Design the grip by which a technician sets a small sheet-steel panel above a rack and pushes it off its magnets again. It stands on the flat face of 1.5 mm sheet, over two 4.5 mm holes 30 mm apart, and is held from behind by M4 × 10 screws. Seen from the line through those holes, a beam's edge can come within 16 mm above, and the rack's roof lies about 24 mm below. In front there is room for 40 mm. A shove of 60 N can come straight in or down toward that roof. Each kit has four, which makes 6,000 a year, used indoors and often with gloves.

A bow of 6 mm steel rod, grade C10C, has no parts to join and no sharp edges. It is cut, bent, drilled and tapped in a jig, and powder coated with its threads masked.

The M4 thread sets the rod: 6 mm leaves a 1 mm wall round it, where 5 mm would leave half that. The screws reach 8.5 mm into the feet, so I tap 10.5 mm deep and drill 13 mm. The bends start 21 mm up, well clear of the drilling.

With 60 N across the top bar, 27 mm up, each leg takes 60 × 27 / 2 = 810 N·mm. The hollow foot has a section modulus of 17 mm³, so it sees 48 MPa, which is low for this steel.

The bow is 30 mm high and both bends have the same 6 mm centreline radius. The opening is 24 × 24 mm, enough for one finger; the hole spacing allows no more.

The part in FreeCAD (millimetres):

```python
"""Handle. Feet on z = 0, each tapped M4."""

import math

import FreeCAD as App
import Part
from FreeCAD import Vector

HANDLE_ROD, HANDLE_LEGS, HANDLE_H, HANDLE_R = 6, 30, 30, 6
TAP_DEPTH, TAP_DRILL_DEPTH = 10.5, 13
M4 = 4
M4_TAP_DRILL = 3.3

leg, top = HANDLE_LEGS / 2, HANDLE_H - HANDLE_ROD / 2
bend_y, bend_z = leg - HANDLE_R, top - HANDLE_R
mid = HANDLE_R * math.sqrt(0.5)

path = Part.Wire([
    Part.LineSegment(Vector(0, -leg, 0), Vector(0, -leg, bend_z)).toShape(),
    Part.Arc(
        Vector(0, -leg, bend_z),
        Vector(0, -bend_y - mid, bend_z + mid),
        Vector(0, -bend_y, top),
    ).toShape(),
    Part.LineSegment(Vector(0, -bend_y, top), Vector(0, bend_y, top)).toShape(),
    Part.Arc(
        Vector(0, bend_y, top),
        Vector(0, bend_y + mid, bend_z + mid),
        Vector(0, leg, bend_z),
    ).toShape(),
    Part.LineSegment(Vector(0, leg, bend_z), Vector(0, leg, 0)).toShape(),
])
profile = Part.Wire([Part.makeCircle(HANDLE_ROD / 2, Vector(0, -leg, 0))])
handle = path.makePipeShell([profile], True, False)

feet = [Vector(0, -leg, 0), Vector(0, leg, 0)]
for foot in feet:
    handle = handle.cut(Part.makeCylinder(M4_TAP_DRILL / 2, TAP_DRILL_DEPTH, foot))
    handle = handle.cut(Part.makeCylinder(M4 / 2, TAP_DEPTH, foot))

result = handle
Part.show(result)
```
